- **Job:** carry the spare hose of a cable tool on a subsea vehicle, so that a manipulator can draw the tool out about 2 m.
- **Hose:** two lines of 12 mm outside diameter, coiled together at a mean diameter of 310 mm. Breakable ties hold the coil.
- **Support:** the upright outer face of an aluminium frame member, 200 mm high. Take its lower edge as zero height.
- **Obstacles on that face:** two M20 bolt heads, one above the other, at heights 45 and 155, each standing out 13 mm.
- **Below:** a moving track, its top at height 26, starts 55 mm out from the face. Keep at least 50 mm clear of it.
- **Load:** a few kilograms of hose, and a manipulator's tug until the ties break.
- **Environment:** seawater with sand and silt.
- **Quantity:** 2 a year.

A flat shelf is enough for a few kilograms of hose, so this is one piece of 12 mm 6061-T6 plate, cut by laser and welded along its straight edge.

The edge is 360 mm long. At 12 mm thick the plate passes between the two bolt heads and stays well above the track.

The outline runs from the straight edge into a round end of 179.5 mm radius, 369.5 mm out from the frame. It follows the coil, which is about 322 mm across its outside, and leaves no corner to catch a hose that is being pulled away. Left square from the laser, the plate's rims would chafe the hose that is dragged over them and the ties, so the outline and the hole are rounded to 2 mm, above and below, before the tray is painted. Only the welded edge stays square.

A 240 mm hole in the middle leaves a land about 60 mm wide under the coil. Silt falls through it, the ties can go round the rim, and it takes out about 1.5 kg.

The part in build123d (millimetres):

```python
"""Hose tray. Its edge y = 0 is welded to the frame member's outer face; its underside z = 0 lies at height 94."""

import math
from build123d import *

SHEET = 12  # thickness of the plate
HOSE_TRAY = (360, 370)
HOSE_COIL_R = 155
RIM_R = 2  # spares the hose and the ties


def holes(points, diameter):
    with Locations(*points):
        Circle(diameter / 2, mode=Mode.SUBTRACT)


def banded(*circles):
    """The face inside a band laid anticlockwise round circles (x, y, r); r = 0 is a sharp corner, r < 0 a hollow one."""
    lines = []
    for (ax, ay, ar), (bx, by, br) in zip(circles, circles[1:] + circles[:1]):
        out = math.atan2(by - ay, bx - ax) - math.acos((ar - br) / math.hypot(bx - ax, by - ay))
        lines.append((out, Vector(ax + ar * math.cos(out), ay + ar * math.sin(out)), Vector(bx + br * math.cos(out), by + br * math.sin(out))))
    edges = []
    for (x, y, r), (before, _, arrival), (after, start, end) in zip(circles, lines[-1:] + lines[:-1], lines):
        if r:
            middle = before + ((after - before) % math.tau - math.tau * (r < 0)) / 2
            edges.append(Edge.make_three_point_arc(arrival, Vector(x + r * math.cos(middle), y + r * math.sin(middle)), start))
        edges.append(Edge.make_line(start, end))
    return Face(Wire(edges))


with BuildPart() as part:
    with BuildSketch():
        half, reach = HOSE_TRAY[0] / 2, HOSE_TRAY[1]
        add(banded((-half, 0, 0), (half, 0, 0), (0, reach - half, half - 0.5)))
        holes([(0, reach / 2)], 2 * HOSE_COIL_R - 70)
    extrude(amount=SHEET)
    rims = part.edges().group_by(Axis.Z)
    fillet([edge for edge in [*rims[0], *rims[-1]] if edge.center().Y > 1], RIM_R)  # all but the welded edge

result = part.part
```
